End board for a small wooden gift box with a sliding lid. The lid comes in from the opposite end, and this board has to stop it.

Heights are from the board's lower edge, which rests on the bottom. The two side boards are 5.5 mm thick, 102.5 mm high and 173 mm apart over their outer faces. Up to 96 mm each has sixteen sockets through its end, 3.2 mm wide at 6 mm pitch, the first centred at 1.5 mm. Above 96 mm the side boards have no sockets, only the lid's groove in their inner faces. The lid is 5 mm thick and runs from 96.5 to 101.5 mm. The box carries about 0.6 kg and is handled often. 300 a year, glued by hand.

The sockets in the sides call for a comb joint. I saw the board from 5.5 mm pine, 173 mm long with the grain, and cut sixteen fingers in each end to match. The gaps between them are 2.9 mm wide. Gaps of 3.2 mm, like the sockets, would leave fingers of about 2.8 mm. That is too loose: it leaves 0.2 mm on each cheek, and ordinary wood glue holds well only across about 0.1 mm. With gaps of 2.9 mm the fingers are 3.1 mm wide, and they and the sides' own 2.8 mm fingers have 0.1 mm of play, enough for glue and for hand assembly. They are 5.5 mm long and end flush with the outside of the sides. The many small faces give a large glue area on long grain, where a plain butt joint would glue end grain.

The board is 102.5 mm high, level with the sides, so it stands behind the full thickness of the lid and stops it. Above 96 mm the sides have no sockets. There both ends are cut back by 5.5 mm, and the top strip, 162 mm long, fits between them. The program clears these ends with cuts SOCKET_W wide at 3 mm pitch. They are 3.2 mm wide so that they overlap; at 2.9 mm, like the gaps between the fingers, they would leave slivers 0.1 mm thick at 96, 99 and 102 mm.

The model, in CadQuery:

```python
"""Box back, lying flat: x is the height from the lower edge, y runs along the grain, z is the thickness."""

import cadquery as cq

BOX_L = 250
BOX_H = 173
BOX_DEPTH = 102.5
BOARD_T = 5.5
FINGER, FINGERS, SOCKET_W = 3, 32, 3.2
GAP_W = 2.9  # between the fingers, which have 0.1 of play in the sides' sockets
GROOVE_W = SOCKET_W
GROOVE_DEPTH = 2.7
BOARDS = {"side": (BOX_DEPTH, BOX_L, range(0, FINGERS, 2)), "front": (FINGER * FINGERS, BOX_H, range(1, FINGERS, 2)), "back": (BOX_DEPTH, BOX_H, [*range(1, FINGERS, 2), *range(FINGERS, FINGERS + 3)])}
GROOVE_X = FINGER * FINGERS + 0.3
name = "back"

width, length, sockets = BOARDS[name]
board = cq.Workplane("XY").box(width, length, BOARD_T, centered=False)
for k in sockets:
    # the cuts above the fingers overlap, and leave no slivers
    socket_w = SOCKET_W if name == "side" or k >= FINGERS else GAP_W
    board = board.cut(
        cq.Workplane("XY")
        .pushPoints([((k + 0.5) * FINGER, y) for y in (0, length)])
        .rect(socket_w, 2 * BOARD_T)
        .extrude(BOARD_T)
    )
if name == "side":
    board = board.cut(
        cq.Workplane("XY")
        .box(GROOVE_W, length, GROOVE_DEPTH, centered=False)
        .translate((GROOVE_X, 0, BOARD_T - GROOVE_DEPTH))
    )

result = board
```
